Design the piece that closes a rover's tower and holds the servo that turns its camera. Datum: centre of the tower's top edge, rear +y.

The tower is 79 x 56 mm outside with 3 mm walls, and has a screw hole in each side wall at z -4. A modem inside the front wall reaches z -10. The rear wall has a notch 30 mm wide and 6 mm deep, where a 16 mm ribbon and several leads enter from outside, coming up from below. Rain must not follow them.

The servo stands shaft up on the centre, its ears resting at z 46. Its case is 22.5 x 11.8 mm, reaches 16 mm below the ears and lies 5.25 mm off the shaft lengthwise, across the rover. The ear holes are 28 mm apart, and a lead leaves the case at one end.

The head above weighs 0.06 kg, and the servo stalls at 0.16 N m. One cap is needed.

Rain decides most of this shape. The foot, 92 x 61 mm, overhangs the tower by 6.5 mm at the sides and 2.5 mm front and rear, so water drips clear of the joint. From there the walls slope in to a crown of 55 x 18 mm at z 46, which seats the servo's ears.

At the rear the slope runs on downward as a hood, 30 mm wide inside, to z -11. That is 5 mm below the notch's sill, and the hood is open only at its foot, so leads can rise into it but rain cannot fall in.

A spigot 9 mm deep locates the cap with 0.3 mm play and stops 1 mm above the modem. Side screws bite into it.

The roof is 8 mm thick to give the ear screws depth. The servo's opening is 0.7 mm longer than the case at each end, so the lead can pass. The ears cover these ends, but they are no wider than the case, and the 12.5 mm opening leaves a 0.35 mm slit along each side. Rain on the crown would run in there, so the servo must be bedded in silicone under its ears and along its case. Printed in PLA on its crown, the part needs no support under the hood.

CAD program (build123d, mm):

```python
"""Cap."""

from build123d import *

TYRE_D = 130
AXLE_Z = TYRE_D / 2
HOUSING_HALF = 26
HOUSING_DROP = 3
HOUSING_Z = AXLE_Z - HOUSING_DROP
CHASSIS_TOP = HOUSING_Z + HOUSING_HALF
SERVO_PILOT = 1.6
SMALL_PILOT = 1.75
BOX_H = 99
BOX_TOP = CHASSIS_TOP + BOX_H
LID_T = 2
LID_TOP = BOX_TOP + LID_T
TOWER_W = 79
TOWER_D = 56
TOWER_H = 133
TOWER_WALL = 3
TOWER_TOP = LID_TOP + TOWER_H
CAP_FOOT, CAP_CROWN, CAP_H, CAP_RIM = (92, 61), (55, 18), 46, 2.4
CAP_ROOF, CAP_SPIGOT, CAP_PLAY, CAP_SCREW_Z = 8, 9, 0.3, TOWER_TOP - 4
HOOD_W = 30
HOOD_DROP = 11
HOOD_T = 2.4
SERVO_L = 22.5
SERVO_SHAFT = 6
SERVO_PITCH = 28
SERVO_OPENING = 12.5
SERVO_PASS = 0.7
SERVO_MID = SERVO_L / 2 - SERVO_SHAFT
SERVO_HOLES = [(SERVO_MID + s * SERVO_PITCH / 2, 0) for s in (-1, 1)]


def both(size, middle=0):
    return middle - size / 2, middle + size / 2


def frame(at, normal, x_dir=None):
    return Location(Plane(origin=at, z_dir=normal, x_dir=x_dir))


LOW = (Align.CENTER, Align.CENTER, Align.MIN)
CUT = Mode.SUBTRACT


def block(xs, ys, zs, mode=Mode.ADD):
    with Locations((min(xs), min(ys), min(zs))):
        Box(abs(xs[1] - xs[0]), abs(ys[1] - ys[0]), abs(zs[1] - zs[0]), align=Align.MIN, mode=mode)


def rods(d, zs, places=((0, 0),), mode=Mode.ADD):
    with Locations(*[(x, y, min(zs)) for x, y in places]):
        Cylinder(d / 2, abs(zs[1] - zs[0]), align=LOW, mode=mode)


def slab(w, length, r, zs, at=(0, 0), mode=Mode.ADD):
    with BuildSketch(Plane(origin=(*at, min(zs)))) as outline:
        RectangleRounded(w, length, r)
    extrude(outline.sketch, abs(zs[1] - zs[0]), mode=mode)


def servo_pocket(zs):
    """The case goes in against the far end, so that its lead passes, and is then pushed back; its ears cover the gaps at the ends, not those along the sides."""
    block(both(SERVO_L + 2 * SERVO_PASS, SERVO_MID), both(SERVO_OPENING), zs, CUT)
    rods(SERVO_PILOT, zs, SERVO_HOLES, CUT)


spigot = [size - 2 * (TOWER_WALL + CAP_PLAY) for size in (TOWER_W, TOWER_D)]
mouth = (spigot[0] - 14, spigot[1] - 4.8)
slope = lambda z, inset=0: (CAP_FOOT[1] / 2 + (CAP_RIM - z) * (CAP_FOOT[1] - CAP_CROWN[1]) / 2 / (CAP_H - CAP_RIM) - inset, z)
with BuildPart() as cap:
    for z, size in ((CAP_RIM, CAP_FOOT), (CAP_H, CAP_CROWN)):
        with BuildSketch(Plane.XY.offset(z)):
            RectangleRounded(*size, 1.5)
    loft()
    chamfer(cap.edges().group_by(Axis.Z)[-1], 0.8)
    slab(*CAP_FOOT, 1.5, (0, CAP_RIM))
    # spigot and room
    slab(*spigot, 1.5, (-CAP_SPIGOT, 0))
    chamfer(cap.edges().group_by(Axis.Z)[0], 0.6)
    slab(*mouth, 2, (-CAP_SPIGOT, 0), mode=CUT)
    for z, size in ((0, mouth), (CAP_H - CAP_ROOF, (CAP_CROWN[0] - 3, CAP_CROWN[1] - 2))):
        with BuildSketch(Plane.XY.offset(z)):
            RectangleRounded(*size, 2)
    loft(mode=CUT)
    # the rear slope runs on as a hood over the tower's sill, open only downward
    wall = TOWER_D / 2 + CAP_PLAY
    with BuildSketch(Plane.YZ):
        Polygon((wall, -HOOD_DROP), slope(-HOOD_DROP), slope(CAP_RIM), (wall, CAP_RIM), align=None)
    extrude(amount=HOOD_W / 2 + HOOD_T, both=True)
    with BuildSketch(Plane.YZ):
        Polygon((0, -HOOD_DROP), slope(-HOOD_DROP, HOOD_T), slope(HOOD_DROP, HOOD_T), (0, HOOD_DROP), align=None)
    extrude(amount=HOOD_W / 2, both=True, mode=CUT)
    with Locations(frame((0, 0, CAP_SCREW_Z - TOWER_TOP), (1, 0, 0))):
        rods(SMALL_PILOT, both(TOWER_W), mode=CUT)
    # pan servo
    servo_pocket((CAP_H - CAP_ROOF, CAP_H))

result = cap.part
```
